- Job: bite into ice beneath the rubber tip of a cane or crutch, and carry the user's weight.
- Datum: centre of the face under the tip. "Back" is toward the arm's pivot.
- Tip: up to 35 mm across, flat or slightly domed, pressing with up to 1,000 N, sometimes leaning. Packed snow must be able to escape.
- Arm: 3 mm wire in a plane 2.7 mm below the datum. It forms a loop of 11.5 mm radius at mid-wire, centred 1.28 mm forward of the datum. Its two ends run back from the loop's sides to points 8 mm either side of centre and 21 mm back. The crown must hold this loop for good, against 50 N snags.
- Room: 20 mm radius, 25 mm below the datum.
- Road salt, grit and ice.
- 60,000 a year.

Weight should pass from rubber to ice without loading the wire, so the crown is a cup: a smooth plate on top, prongs below, and the loop inside.

Five prongs on a 16.4 mm radius keep a leaning load inside their polygon out to 13.3 mm, against 8.2 mm for three. They reach 15 mm below the face and are about 10 mm wide at the root. Being parts of one drawn cone, they are curved across their width, which stiffens them. One stands between the wire's two ends.

The cup's inside corner has the wire's own 1.5 mm radius. The loop seats there under the front tab, and two side tabs hook it from within. With plain back edges, the two side prongs would cut about 0.2 mm into the wire near the root, where its ends leave the cup. So a shallow hollow is coined inside those two edges, from the plate to 4 mm below the face. It is up to 0.3 mm deep at the edge, fades out within about 2 mm, and keeps the edges 0.1 mm clear of the wire. A centre hole of 11.5 mm takes a domed tip and lets snow out.

The strip is quarter-hard 304, 1.2 mm thick, hard enough for the prongs yet able to be drawn. The two hollows are coined first, so that the blanking cut trims what they spread. A star is blanked, drawn in a round die, and its tabs are curled over the wire. The hollows take about 2% of the side prongs' bending strength. If only two prongs bear, I expect local yield from about 810 N.

The model, in CadQuery:

```python
"""Crown, drawn upside down: the origin is the datum, Z runs down toward the prongs, and +Y is back."""

from math import cos, radians, sin, tan
import cadquery as cq

WIRE = 3
LOOP_R = 11.5
CROWN_D, CROWN_H, CROWN_T, CROWN_HOLE, SPLAY = 31, 15, 1.2, 11.5, 4
PRONGS, PRONG_ANGLE, POINT_R = 5, 30, 1.8
TAB_W, TAB_HOOK = 7, 80
RIM_H = 2.4  # the rim between tabs and prongs, high enough for round notches in the blank
LOOP_PLAY = 0.02  # the loop is seated in the cup's corner at the middle tab
WIRE_LEAN, WIRE_GAP = 9.3, 0.1  # degrees that the wire's ends lean in, and their gap to the side prongs
CUP_R = WIRE / 2
PLATE_R = CROWN_D / 2 - CROWN_T - CUP_R
LOOP_DROP = PLATE_R - LOOP_R - LOOP_PLAY
PRONG_PITCH = 360 / PRONGS
PRONG_WAYS = [90 + k * PRONG_PITCH for k in range(PRONGS)]
TAB_WAYS = [270 + k * PRONG_PITCH for k in (-1, 0, 1)]


def crown_outline():
    """What stays of the drawn cup: its floor, its rim and the prongs."""
    half = radians(PRONG_ANGLE / 2)
    x, z = POINT_R * cos(half), CROWN_H - POINT_R + POINT_R * sin(half)
    root = x + z * tan(half)
    prong = (
        cq.Workplane("YZ")
        .moveTo(-root, 0)
        .lineTo(root, 0)
        .lineTo(x, z)
        .threePointArc((0, CROWN_H), (-x, z))
        .close()
        .extrude(CROWN_D)
    )
    outline = cq.Workplane().cylinder(2 * CROWN_T, CROWN_D)
    outline = outline.union(
        cq.Workplane(origin=(0, RIM_H - CROWN_D / 2, 0)).box(2 * CROWN_D, CROWN_D, 2 * RIM_H)
    )
    # Hollows coined inside the side prongs' back edges, for the wire's ends and their way in. The plate stays whole
    ends = (
        cq.Workplane("XZ", origin=(0, -LOOP_DROP, 0))
        .center(LOOP_R, CROWN_T - WIRE_GAP + WIRE)
        .slot2D(2 * WIRE, WIRE + 2 * WIRE_GAP, 90)
        .extrude(-CROWN_D / 2)
        .rotate((0, -LOOP_DROP, 0), (0, -LOOP_DROP, 1), WIRE_LEAN)
        .mirror("YZ", union=True)
    )
    for way in PRONG_WAYS:
        outline = outline.union(prong.rotate((0, 0, 0), (0, 0, 1), way).cut(ends))
    return outline


outer, level = CUP_R + CROWN_T, CROWN_T + CUP_R


def around(centre, radius, angle):
    """A point of the profile around the wire's middle."""
    return centre + radius * cos(radians(angle)), level + radius * sin(radians(angle))


# The middle tab wraps the wire. The side tabs reach over it and hook it from within, one against the other
wrap_profile = (
    cq.Sketch()
    .arc((PLATE_R, level), outer, -90.0, 180.0)
    .segment((PLATE_R, level + outer), (CROWN_HOLE / 2, level + outer))
    .segment((CROWN_HOLE / 2, level + outer), (CROWN_HOLE / 2, level + CUP_R))
    .segment((CROWN_HOLE / 2, level + CUP_R), (PLATE_R, level + CUP_R))
    .arc((PLATE_R, level), CUP_R, -90.0, 180.0)
    .segment((PLATE_R, CROWN_T), (PLATE_R, 0.0))
    .assemble()
)
wrap = (
    cq.Workplane("XZ")
    .placeSketch(wrap_profile)
    .revolve(360, (0, 0, 0), (0, 1, 0))
    .cut(cq.Workplane(origin=(0, -LOOP_DROP, 0)).circle(LOOP_R).extrude(CROWN_H))
)
hook_end = 90 + TAB_HOOK
hook_profile = (
    cq.Sketch()
    .arc((LOOP_R, level), outer, 90.0, float(TAB_HOOK))
    .segment(around(LOOP_R, outer, hook_end), around(LOOP_R, CUP_R, hook_end))
    .arc((LOOP_R, level), CUP_R, 90.0, float(TAB_HOOK))
    .segment((LOOP_R, level + CUP_R), (LOOP_R, level + outer))
    .assemble()
)
hook = (
    cq.Workplane("XZ", origin=(0, -LOOP_DROP, 0))
    .placeSketch(hook_profile)
    .revolve(360, (0, 0, 0), (0, 1, 0))
)
tab_outline = (
    cq.Workplane()
    .polarArray(CROWN_D / 2, TAB_WAYS[0], PRONG_PITCH, len(TAB_WAYS), fill=False)
    .rect(CROWN_D / 2, TAB_W)
    .extrude(CROWN_H)
)
tabs = wrap.union(hook).intersect(tab_outline)

bend = 90 - SPLAY
run, rise = CROWN_H * cos(radians(bend)), CROWN_H * sin(radians(bend))
outer_foot, inner_foot = around(PLATE_R, outer, -SPLAY), around(PLATE_R, CUP_R, -SPLAY)
outer_top = (outer_foot[0] + run, outer_foot[1] + rise)
inner_top = (inner_foot[0] + run, inner_foot[1] + rise)
cup_profile = (
    cq.Sketch()
    .segment((CROWN_HOLE / 2, 0.0), (PLATE_R, 0.0))
    .arc((PLATE_R, level), outer, -90.0, float(bend))
    .segment(outer_foot, outer_top)
    .segment(outer_top, inner_top)
    .segment(inner_top, inner_foot)
    .arc((PLATE_R, level), CUP_R, -90.0, float(bend))
    .segment((PLATE_R, CROWN_T), (CROWN_HOLE / 2, CROWN_T))
    .segment((CROWN_HOLE / 2, CROWN_T), (CROWN_HOLE / 2, 0.0))
    .assemble()
)
crown = (
    cq.Workplane("XZ")
    .placeSketch(cup_profile)
    .revolve(360, (0, 0, 0), (0, 1, 0))
    .intersect(crown_outline())
    .union(tabs)
)

result = crown
```
